The arm carries one motor of a 150 g quadcopter and folds forward by 115.6°. Datum: fold axis; x toward the motor, y toward the nose when open, z up from the floor, in mm.

- Pivot: 4.2 post from below, z 8.95 to 12.45; 5.2 bore above, z 18.3 to 20.7.
- Under the root a plate lies at z 8.6, ending square near x 4 when the arm is open, and on a 48° slant near x 10 when it is folded.
- A sprung nose, 2.4 wide, bears on the eye at 240.1° when open and 124.5° when folded.
- Stops: open, a wall's end at y -3.83, x 1.6 to 4; folded, a wall at y 9.4 beside the motor pod, x 70.6.
- Motor: axis x 70.6, base 15.4 across at z 12.2, three M1.6 threads on an 11 circle, rotating bell 17.8 across from z 15.
- Five wires, three 0.7 and two 0.5 across, leave along the fold axis.
- A cover closes the underside at z 6.5, with screws at x 23.5 and 56.6.
- Lamp pane 13 x 3.4 at x 37.2, aft side; slot 2.6 wide for a guard's clip at the tip.
- Loads: 15 N up at x 76, 5 N sideways at the motor.
- 100,000 yearly.

Landing knocks decide the material: PC-ABS is tougher than plain ABS at little extra cost. The arm is moulded as a beam open below, 7.6 mm wide and 11.5 mm deep, so one core forms the hollow for the wires.

Walls are 1.1 mm along the beam. Toward the root they thicken until only a 2.8 mm slot is left, because the stop and the pivot load it there. Where the walls are thin, the landing gives 15 x 62 / 38 = 24 MPa even if I count only 9 mm of depth.

The eye runs on the post below. Above, a 5 mm trunnion with a bore of about 3 mm is both the second bearing and the wires' way out. Two V notches in the eye lie 3° beyond the open and folded positions, so the sprung nose pushes the arm home.

The underside steps up to z 9 at the root to clear the plate. The motor sits in a well 2.4 mm deep on a 1.1 mm deck.

The part in FreeCAD (millimetres):

```python
"""Rear right arm."""

import math
import FreeCAD as App
import Part
from FreeCAD import Vector

THIN = 1.1  # the arm's walls and the motor's deck
DRAFT = 1.0
RIB_DRAFT = 0.6
SCREW_PILOT, SCREW_BOSS = 1.1, 2.9
SEAT, PILOT_DEEP = 1.1, 6.6  # plastic under a screw's head; the longest core pin
WINDOW_W, WINDOW_H = 13, 3.4  # the lamp's pane
ANGLE, FOLD, LENGTH = -25.1, 115.6, 70.6
LOW, HIGH, POD = 6.5, 18, 14.6
ROOT_LOW, ROOT_HIGH = 9, 18
STEP, SKEW, DETENT, DIMPLE = 10.8, 48, 215, 10.4
ARM_HALF, ARM_EDGE_R, POD_R = 3.8, 1.4, 9.3
POST_D, POST_HIGH, TRUNNION_D, TRUNNION_HIGH, PIVOT_PLAY, WIRE_BORE = 4.2, 3.5, 5, 2.4, 0.2, 3
WIRE_WAY, ROOT_TAPER = 1.4, (8, 13.5)  # half the wires' slot through the root, and where the root's thick walls run out
WINDOW_X = 37.2
COVER_SCREW_X, COVER_SCREW_BACK = 23.5, 14  # from the pivot and from the motor
GUARD_SLOT = 2.6
NOTCH_APEX = 3.05
NOTCH_R = 0.4
NOTCH_ANGLE = 65
DETENT_LEAD = 3  # each notch lies so far beyond its stop, so that the nose presses the arm against the stop
MOTOR_SUNK = 2.4
BASE_R = 7.7
MOTOR_PCD = 11

ORIGIN, UP = Vector(0, 0, 0), Vector(0, 0, 1)


def slope(degrees):
    return math.tan(math.radians(degrees))


def rect(x0, x1, y0, y1, r=0):
    return [(x0, y0, r), (x1, y0, r), (x1, y1, r), (x0, y1, r)]


def outline(corners, inset=0.0, z=0.0):
    """A closed wire through corners (x, y, radius), listed anticlockwise, moved inward by inset."""
    points, turns = [Vector(c[0], c[1], z) for c in corners], []
    for k, (point, corner) in enumerate(zip(points, corners)):
        a = (point - points[k - 1]).normalize()
        b = (points[(k + 1) % len(points)] - point).normalize()
        half = math.atan2(a.cross(b).z, a.dot(b)) / 2
        inward, way = Vector(-(a + b).y, (a + b).x, 0).normalize(), math.copysign(1, half)
        tip = point + inward * (inset / math.cos(half))
        r = max(corner[2] - way * inset, 0.2) if len(corner) > 2 and corner[2] else 0
        reach = r * math.tan(abs(half))
        turns.append((tip - a * reach, tip + inward * (way * r * (1 / math.cos(half) - 1)), tip + b * reach))
    edges = []
    for this, after in zip(turns, turns[1:] + turns[:1]):
        if (this[2] - this[0]).Length > 1e-6:
            edges.append(Part.Arc(*this).toShape())
        if (after[0] - this[2]).Length > 1e-6:
            edges.append(Part.LineSegment(this[2], after[0]).toShape())
    return Part.Wire(edges)


def prism(corners, z0, z1, draft=DRAFT, true_at=None):
    """An outline drawn from z0 up to z1, narrowing that way by its draft. It has its given size at z0, or at true_at."""
    level = z0 if true_at is None else true_at
    if not draft:
        return Part.Face(outline(corners, 0, z0)).extrude(Vector(0, 0, z1 - z0))
    return Part.makeLoft([outline(corners, (z - level) * slope(draft), z) for z in (z0, z1)], True, True)


def block(x0, x1, y0, y1, z0, z1):
    return Part.makeBox(x1 - x0, y1 - y0, z1 - z0, Vector(x0, y0, z0))


def peg(x, y, z0, z1, d, draft=RIB_DRAFT, seam=0):
    """A round boss or hole, d across at z0 and narrowing toward z1; a negative draft widens it."""
    base, high = Vector(x, y, z0), z1 - z0
    return Part.makeCone(d / 2, d / 2 - high * slope(draft), high, base).rotated(base, UP, seam)


def turned(profile, seam=0):
    """A profile (radius, z), revolved about the pivot's upright axis."""
    points = [Vector(r, 0, z) for r, z in profile]
    return Part.Face(Part.makePolygon(points + points[:1])).revolve(ORIGIN, UP, 360).rotated(ORIGIN, UP, seam)


def screw_boss(x, y, tip, root):
    return peg(x, y, tip, root, SCREW_BOSS, -RIB_DRAFT)


def pilot(x, y, mouth, floor):
    return peg(x, y, mouth, min(floor, mouth + PILOT_DEEP), SCREW_PILOT + 0.07)


def arm_plan(z):
    """The beam's outline at a height, with its round root end."""
    inset = (z - LOW) * slope(DRAFT)
    r, end = ARM_HALF - inset, LENGTH - inset
    a, b, c, d = Vector(0, r, z), Vector(0, -r, z), Vector(end, -r, z), Vector(end, r, z)
    return Part.Wire([
        Part.Arc(a, Vector(-r, 0, z), b).toShape(),
        Part.LineSegment(b, c).toShape(),
        Part.LineSegment(c, d).toShape(),
        Part.LineSegment(d, a).toShape(),
    ])


def beyond_step():
    """The room that the root gives up to the body, under the rear arm."""
    run = 1.6
    profile = [(-60, 2 * LOW - ROOT_LOW), (2 * run, 2 * LOW - ROOT_LOW), (0, ROOT_LOW), (-60, ROOT_LOW)]
    points = [Vector(x, -130, z) for x, z in profile]
    room = Part.Face(Part.makePolygon(points + points[:1])).extrude(Vector(0, 260, 0))
    return room.rotated(ORIGIN, UP, -SKEW).translated(Vector(STEP, 0, 0))


def channel_plan():
    """The hollow of the beam in plan; it narrows toward the root, which the stop loads."""
    half = [(ROOT_TAPER[0], WIRE_WAY), (ROOT_TAPER[1], ARM_HALF - THIN), (LENGTH - 1, ARM_HALF - THIN)]
    return [*[(x, -y) for x, y in half], *half[::-1]]


def motor_screws():
    return [(MOTOR_PCD / 2 * math.cos(math.radians(a)), MOTOR_PCD / 2 * math.sin(math.radians(a))) for a in (0, 120, 240)]


def eye_bore():
    r, low, wires = (POST_D + PIVOT_PLAY) / 2, ROOT_LOW, WIRE_BORE / 2
    return turned([(0, low - 1), (r + 0.2, low - 1), (r + 0.2, low), (r + 0.02, low + 0.2), (r, low + POST_HIGH + 0.2),
                   (wires + 0.1, low + POST_HIGH + 0.7), (wires - 0.05, ROOT_HIGH + 5), (0, ROOT_HIGH + 5)])


def arm_hollow():
    """What the core takes out of an arm, from below."""
    beam = prism(channel_plan(), LOW - 1, HIGH - THIN, true_at=LOW)
    beam = beam.cut(peg(LENGTH, 0, deck - THIN, HIGH, 2 * (POD_R + 0.15 + THIN), -DRAFT))
    pod = peg(LENGTH, 0, LOW - 1, deck - THIN, 2 * (POD_R - THIN + slope(DRAFT)), DRAFT, seam=180)
    wire_way = prism(rect(0, ROOT_TAPER[0] + 2, -WIRE_WAY, WIRE_WAY), LOW - 1, ROOT_HIGH - THIN - 0.9, true_at=LOW + 0.5)
    return [beam, pod, wire_way]


def rim_notches():
    """The slot for a propeller guard's clip, and the light window."""
    # the rear arms shine astern
    window = rect(WINDOW_X - WINDOW_W / 2 - 0.1, WINDOW_X + WINDOW_W / 2 + 0.1, -40, -1)
    return [block(LENGTH + POD_R - 2, LENGTH + 40, -GUARD_SLOT / 2, GUARD_SLOT / 2, LOW - 1, LOW + GUARD_SLOT),
            prism(window, LOW - 1, LOW + WINDOW_H + 0.05, true_at=LOW)]


deck, r = POD - MOTOR_SUNK, TRUNNION_D / 2  # deck: the face that the motor stands on

part = Part.makeLoft([arm_plan(LOW), arm_plan(HIGH)], True, True)
rim = [e for e in part.Edges if e.CenterOfMass.z > HIGH - 0.01 and e.CenterOfMass.x < LENGTH - 1]
part = part.makeFillet(ARM_EDGE_R, rim)
part = part.cut(peg(LENGTH, 0, POD, HIGH + 1, 2 * (POD_R + 0.15), -DRAFT))
part = part.fuse(peg(LENGTH, 0, LOW, POD, 2 * POD_R, DRAFT, seam=180)).removeSplitter()
part = part.cut(beyond_step())
part = part.cut(peg(DIMPLE, 0, ROOT_HIGH - 0.2, ROOT_HIGH + 1, 1.6, -30))

# the hollow trunnion, through which the wires leave on the axis, and the two detent notches
top, ring = ROOT_HIGH + TRUNNION_HIGH, ROOT_HIGH + 0.15
trunnion = turned([(0, ring - 1.6), (r + 0.75, ring - 1.6), (r + 0.7, ring), (r, ring), (r, top - 0.3), (r - 0.3, top), (0, top)], seam=240)
part = part.fuse(trunnion).removeSplitter()
mouth = [(NOTCH_APEX + 1.5, side * 1.5 * slope(NOTCH_ANGLE)) for side in (-1, 1)]
notch = prism([(NOTCH_APEX, 0, NOTCH_R), *mouth], ROOT_LOW - 1, ROOT_HIGH + 0.5, draft=-RIB_DRAFT, true_at=ROOT_LOW + 1)
part = part.cut([notch.rotated(ORIGIN, UP, DETENT - ANGLE - turn) for turn in (-DETENT_LEAD, FOLD + DETENT_LEAD)])
part = part.cut([*arm_hollow(), eye_bore(), *rim_notches()]).removeSplitter()

# the motor's well and its holes, and the cover's bosses
part = part.cut(peg(LENGTH, 0, deck, POD + 1, 2 * BASE_R + 0.2, -DRAFT))
deep = THIN + 1.5
floor = deck + 1 - deep
holes = [Part.makeCylinder(2, deep, Vector(LENGTH, 0, floor))]
holes += [Part.makeCylinder(0.9, deep, Vector(LENGTH + x, y, floor)) for x, y in motor_screws()]
holes.append(prism(rect(LENGTH - 5.6 - 1.8, LENGTH - 5.6 + 1.8, -1.8, 1.8, 0.8), floor, deck + 1, draft=0))
part = part.cut(holes)
seat = LOW + 1.3 + SEAT
cover_screws = (COVER_SCREW_X, LENGTH - COVER_SCREW_BACK)
part = part.fuse([screw_boss(x, 0, seat, HIGH - 0.6) for x in cover_screws]).removeSplitter()
part = part.cut([pilot(x, 0, seat - 1, HIGH - THIN - 0.3) for x in cover_screws])

result = part.removeSplitter()
Part.show(result)
```
